On the side away from the motor, a camera's tilting lens cradle needs a pivot through which the lens unit's lead can leave. The lead is 1.6 mm thick, but its plug, about 5.4 × 2.6 mm, has to pass too, and afterwards a soft sleeve of 7.2 mm outside diameter lines the way. The pivot sits in a reamed 10 mm hole in the cradle's aluminium wall, which is 3 mm thick at that point, and runs in a 10 × 19 × 5 mm bearing that starts 1 mm outside the wall. A knock loads it with 14 N at most. The lead flexes there with every tilt; 12 a year.

The plug's diagonal is 6 mm, so the bore is 7 mm and leaves a wall of 1.5 mm inside the 10 mm journal. That is plenty for 14 N, and stainless steel keeps such a thin journal from being marked by the bearing.

The stub in the cradle is only 3 mm long, like the wall, so the lead's path inside stays clear. It is pressed in with 0.035 mm of interference. A 12.8 mm collar, 1 mm thick, sets the depth and spaces the bearing's inner ring off the wall. The journal ends at 7 mm, a millimetre past the bearing, because nothing else sits on it.

A sharp edge would cut the lead in time. Both mouths are therefore opened to 8 mm with a 60° countersink, which also helps the sleeve in. The part is round throughout, needs no particular angle when it is pressed in, and comes off the lathe finished.

The model, in build123d:

```python
"""Idle trunnion."""

from build123d import *

ON_FLOOR = (Align.CENTER, Align.CENTER, Align.MIN)
LEAD_IN = 0.3
TILT_BEARING = (10, 19, 5)
SLOT_HALF = 27
ARM_BOSS_H = 3
CRADLE_HALF = 23
CRADLE_WALL = 4.5
REBATE_DEPTH = 1.5
TRUNNION_COLLAR_D = 12.8
TRUNNION_BORE = 7
TRUNNION_PRESS = 0.035
TRUNNION_COLLAR_T = SLOT_HALF - ARM_BOSS_H - CRADLE_HALF
TRUNNION_MOUTH = 8
IDLE_END = 7


def rim(part, end):
    """The outer edges of the bottom (0) or top (-1) face."""
    return part.faces().sort_by(Axis.Z)[end].outer_wire().edges()


IDLE_STUB = CRADLE_WALL - REBATE_DEPTH


def trunnion_blank(stub, end):
    """z = 0 is the cradle's side."""
    with BuildPart() as trunnion:
        with Locations((0, 0, -stub)):
            Cylinder((TILT_BEARING[0] + TRUNNION_PRESS) / 2, stub, align=ON_FLOOR)
        Cylinder(TRUNNION_COLLAR_D / 2, TRUNNION_COLLAR_T, align=ON_FLOOR)
        Cylinder(TILT_BEARING[0] / 2, end, align=ON_FLOOR)
        chamfer(rim(trunnion, 0) + rim(trunnion, -1), LEAD_IN)
    return trunnion.part


with BuildPart() as trunnion:
    add(trunnion_blank(IDLE_STUB, IDLE_END))
    with Locations(Pos(0, 0, IDLE_END), Pos(0, 0, -IDLE_STUB) * Rot(180, 0, 0)):
        CounterSinkHole(TRUNNION_BORE / 2, TRUNNION_MOUTH / 2, counter_sink_angle=60)

result = trunnion.part
```
